- Pressure tube of a clamp's double-acting air cylinder, 8 bar at most.
- Push wanted: at least 850 N at 5 bar.
- It stands between two end blocks, 76 × 42 mm, and must not project past them.
- Four 5 mm tie rods run alongside at (±32.5, ±15) mm from the axis.
- Inside along the axis: a 5.5 mm spigot at each end, 0.6 mm of air in front, a 20 mm piston, 64.3 mm of stroke, and bumpers standing 1.1 mm out of the rear spigot.
- Spigots and piston follow whatever bore is chosen. O-rings and cup seals are pushed in from both ends.
- The piston's seals rub on the bore for 1 million cycles.
- 1,500 a year, among weld spatter.

Inside 42 mm, a round tube with 3.5 mm walls has a 35 mm bore and pushes only 481 N. The bore therefore grows sideways: an oval of 60 × 34 mm has 1,792 mm² and gives 896 N.

An oval cannot be turned or honed like a round tube, but extrusion gives the whole section at once. I use 6061-T6, sawn and faced to 97 mm, the sum of the lengths inside.

Outside it measures 67 × 41 mm, which leaves 1.6 mm to each tie rod. The 3.5 mm wall is set by the flats, which pressure bends outward. I estimate 72 MPa and 0.15 mm of bulge at 8 bar; a pressure test must show that the seals follow it.

Both ends of the bore open by 0.8 mm a side at 30°, so that seals slide in uncut. Hard anodising, 25 µm thick, gives them a wear surface.

The part in build123d (millimetres):

```python
"""Cylinder tube."""

import math
from build123d import *

SEAL_RAMP = 30  # the slope of a lead-in that a seal passes
TUBE_L = 97
TUBE_FLAT, TUBE_OUTER = 26, 41
BORE, TUBE_LEAD = 34, 0.8  # at 8 bar the flats bend at 72 MPa and bulge 0.15


def oval(height):
    """The cylinder's section at that height across its flats."""
    with BuildSketch() as sketch:
        SlotCenterToCenter(TUBE_FLAT, height)
    return sketch.sketch


def ramp(size):
    """The length of a seal's lead-in that opens by that much a side."""
    return size / math.tan(math.radians(SEAL_RAMP))


with BuildPart() as tube:
    extrude(oval(TUBE_OUTER) - oval(BORE), amount=-TUBE_L)
    for end in (0, -1):
        face = tube.faces().sort_by(Axis.Z)[end]
        chamfer(face.inner_wires()[0].edges(), TUBE_LEAD, ramp(TUBE_LEAD), reference=face)

result = tube.part
```
